Until a vacuum gauge is installed, its port needs a cheap closure that keeps dirt and knocks off the thread and a finely turned metal sealing bead; it does not have to seal. Measured from the mouth of the gauge's nut, a female 7/8-14 UNF thread (22.23 × 1.814 mm) runs 11.5 mm deep, the bore behind it is 20.4 mm, the bead, 15.9 mm across on an 18.8 mm head, lies at 14.2 mm while the nut, which is loose on its tube, is drawn forward, and nearer the mouth when it slides back; the bead must not be touched, and the nut's flat front face spans 23 to 26.5 mm diameter. Fitters remove it with gloved fingers or a coin, and 3,000 are used a year.

LDPE is soft enough not to mark steel, and injection moulding forms thread, grip and closure in one shot.

A 28 mm flange stops on the nut's front face. Seven millimetres of thread give almost four turns. A plain skirt goes on to 12.5 mm, ends 1.7 mm short of the bead with the nut drawn forward, and tapers to 19.5 mm so that it finds the bore. If the nut slides back, the skirt's end, 18.2 mm inside, meets the edge of the 18.8 mm head, and the bead stands free in the hollow.

The threaded part is hollow, 17.8 mm at its closed end, which avoids a thick core that would sink as it cools. The web, the flange and the foot of the grip ring are all 1.2 mm. One degree of draft frees the bore and the grip.

The grip is a ring 25.8 mm across and 5 mm high, with eight 2 mm ribs for gloved fingers. Across its inside stand two ribs at 4.2 mm pitch, which leave a 3.2 mm slot for a coin.

The model, in CadQuery:

```python
"""Dust plug."""

from math import radians, tan
import cadquery as cq

THREAD_D = 22.23
BREAK = 0.3
PLUG_FLANGE_D, PLUG_WALL, PLUG_RING_D, PLUG_HEAD_H = 28, 1.2, 25.8, 6.2
PLUG_THREAD_L, PLUG_L, PLUG_SKIRT_D, PLUG_LIP_D, PLUG_BORE, DRAFT = 8, 12.5, 20.2, 19.5, 17.8, 1
GRIPS, GRIP_D, SLOT_RIB_T, SLOT_RIB_H, SLOT_PITCH = 8, 2, 1, 3.5, 4.2


def turned(*points):
    """The solid of a closed (r, z) outline."""
    return cq.Workplane("XZ").polyline(points).close().revolve(360, (0, 0, 0), (0, 1, 0))


ring_h, slope = PLUG_HEAD_H - PLUG_WALL, tan(radians(DRAFT))
ring, room = PLUG_RING_D / 2, PLUG_RING_D / 2 - PLUG_WALL
plug = turned((0, 0), (PLUG_BORE / 2, 0), (PLUG_BORE / 2 + PLUG_L * slope, PLUG_L), (PLUG_LIP_D / 2, PLUG_L),
              (PLUG_SKIRT_D / 2, PLUG_THREAD_L), (THREAD_D / 2, PLUG_THREAD_L - 1), (THREAD_D / 2, 0), (PLUG_FLANGE_D / 2, 0),
              (PLUG_FLANGE_D / 2, -PLUG_WALL), (ring, -PLUG_WALL), (ring - ring_h * slope, -PLUG_HEAD_H),
              (room + ring_h * slope, -PLUG_HEAD_H), (room, -PLUG_WALL), (0, -PLUG_WALL))
plug = (
    plug.edges("%CIRCLE")
    .filter(lambda edge: round(edge.radius(), 2) in (round(PLUG_BORE / 2, 2), round(room, 2)))
    .fillet(PLUG_WALL / 3)
)
grips = (
    cq.Workplane("XY", origin=(0, 0, -PLUG_WALL))
    .polarArray(ring, 0, 360, GRIPS)
    .circle(GRIP_D / 2)
    .extrude(BREAK - ring_h, taper=DRAFT)
)
ribs = (
    cq.Workplane("XY", origin=(0, 0, -PLUG_WALL))
    .pushPoints([(0, -SLOT_PITCH / 2), (0, SLOT_PITCH / 2)])
    .rect(2 * room, SLOT_RIB_T)
    .extrude(-SLOT_RIB_H, taper=DRAFT)
)

result = plug.union(grips).union(ribs)
```
